- Holds the free ends of three planet pins, so that they don't bend as cantilevers.
- Datum: the plane of three spacer ends, on which the part lies; positions are from the gear axis.
- Pins: 5 mm, hardened, on a 38.4 mm circle at 0°, 120° and 240°. They end 2.5 mm behind the datum and must be gripped.
- Spacers: 6 mm outside, on a 40 mm circle at 60°, 180° and 300°, each with an M3 screw through it.
- In the middle, a sun gear of 25.6 mm tip diameter must pass during service.
- During assembly, a ring gear of 51.4 mm bore passes over the outside.
- Peak load is 400 N on each pin, about half of it here; speed 938 rpm, in grease.
- Quantity: 3,000 a year.

It is a flat plate with holes, so it is laser cut from 2.5 mm S355 and needs no die. Only the pin holes need accuracy, in place as well as in size. The laser leaves them out: its holes can lie 0.1 mm off, a reamer would follow them, and the pins would lean. They are spotted, drilled and reamed in one clamping on a machining centre, to 4.98 mm, a 0.02 mm press on the pins.

The thickness brings the pin ends flush with the rear face. At peak, 200 N on 5 x 2.5 mm gives 16 N/mm² in the hole.

The outside is 49 mm, which leaves 1.2 mm all round inside the ring gear. The bore is 27 mm and lets the sun through with 0.7 mm all round. Between these limits, each pin hole keeps at least 2.8 mm of metal.

The screw holes are 3.4 mm. Their play lets the pins alone decide where the plate sits.

The part in build123d (millimetres):

```python
"""First carrier plate."""

import math
from build123d import *

AXIS_HEIGHT = 50
PIN_GRIP = 0.02
CLEARANCE = {3: 3.4, 4: 4.5, 5: 5.5, 6: 6.6, 8: 9}
MODULE = 0.8
PLANETS = 3
SUN_TEETH = 30
RING_ADDENDUM = 0.7  # short, to clear the planets' roots
WASHER, END_PLAY = 1, 0.3
PLATE_BORE = 27


class Stage:
    """The sizes of one planetary stage. at: the carrier's face; span: from there to the carrier plate."""

    def __init__(self, teeth, at, span, pin, pin_length, bore, washer, disc, plate, post, post_circle, screw, screw_length):
        vars(self).update(locals())
        self.ring_teeth = SUN_TEETH + 2 * teeth
        self.ratio = 1 + self.ring_teeth / SUN_TEETH
        self.pin_circle = MODULE * (SUN_TEETH + teeth)
        self.width = span - 2 * WASHER - END_PLAY
        self.ring_bore = MODULE * self.ring_teeth - 2 * RING_ADDENDUM
        self.planet_at = at + WASHER + END_PLAY / 2
        self.plate_at = at + span


FIRST = Stage(teeth=18, at=52, span=12, pin=5, pin_length=20, bore=8, washer=10, disc=49, plate=2.5, post=6, post_circle=40, screw=3, screw_length=20)


def polar(radius, angle):
    return radius * math.cos(math.radians(angle)), radius * math.sin(math.radians(angle))


def on_circle(diameter, count, start=0):
    return [polar(diameter / 2, start + 360 * k / count) for k in range(count)]


def pin_spots(stage):
    return on_circle(stage.pin_circle, PLANETS)


def post_spots(stage):
    return on_circle(stage.post_circle, PLANETS, 180 / PLANETS)


def at(station, spot=(0, 0), turn=0, flip=False):
    """A place on the drive: station along the axis, spot across it. flip turns the piece to face the other way."""
    return Plane(origin=(0, station, AXIS_HEIGHT), x_dir=(-1, 0, 0), z_dir=(0, 1, 0)).location * Location((*spot, 0), (0, 0, turn)) * Location((0, 0, 0), (0, 180 * flip, 0))


stage = FIRST

with BuildPart() as plate:
    with BuildSketch():
        Circle(stage.disc / 2)
        Circle(PLATE_BORE / 2, mode=Mode.SUBTRACT)
    extrude(amount=stage.plate)
    with Locations(*pin_spots(stage)):
        Hole((stage.pin - PIN_GRIP) / 2)
    with Locations(*post_spots(stage)):
        Hole(CLEARANCE[stage.screw] / 2)

result = plate.part
```
